On each side of a spraying drone, two legs stand 116 mm apart, and each wears a slit plastic collar from which the tank hangs. A link between the collars must keep them square to each other and spread the pressure of the screws that close them. The collars have flat faces in one plane, which reach from 13 mm below to 11 mm above a common datum height. From the middle between the legs, M3 screws pass through at ±44 mm, 4 mm below and 5 mm above that datum. A hose fitting 26 mm wide sits in the middle on one M3 screw, and cables are tied on beside it. The tank's weight goes through the collars to the legs, so the link carries little. It gets wet with spray; 2,000 are needed a year.

The faces lie in one plane and the load is small, so a flat strip does the job without a bend. It is laser-cut from 2 mm 5052 sheet, which resists corrosion well, then tumbled and anodised.

It is 138 mm long and 20 mm high, and so backs most of the flat of both collars. Two screws at each end, 9 mm apart, stop a collar from tilting against the strip, and each pair also draws its collar shut on the leg. All screw holes are 3.2 mm: the collars' holes are drilled, so little play is needed. One more in the middle holds the hose fitting. Holes of 3.2 mm at ±31 mm and 5 mm at ±22 mm lie outside the fitting and serve the cables. The corners are rounded to 2 mm.

CAD program (build123d, mm):

```python
"""Side bar."""

from build123d import *

BOTH = (-1, 1)
CUT = Mode.SUBTRACT
LEG_Y = 58
HANGER_H = 20
SIDE_BAR_L, SIDE_BAR_T = 138, 2
HANGER_SCREW_Y = 14
HANGER_SCREW_Z = (-4, 5)
SIDE_BAR_TIE = 31

with BuildPart() as bar:
    with BuildSketch():
        RectangleRounded(SIDE_BAR_L, HANGER_H, 2)
        with Locations([(s * (LEG_Y - HANGER_SCREW_Y), z) for s in BOTH for z in HANGER_SCREW_Z] + [(s * SIDE_BAR_TIE, 0) for s in (-1, 0, 1)]):
            Circle(1.6, mode=CUT)
        with Locations((-22, 0), (22, 0)):
            Circle(2.5, mode=CUT)
    extrude(amount=SIDE_BAR_T)

result = bar.part
```
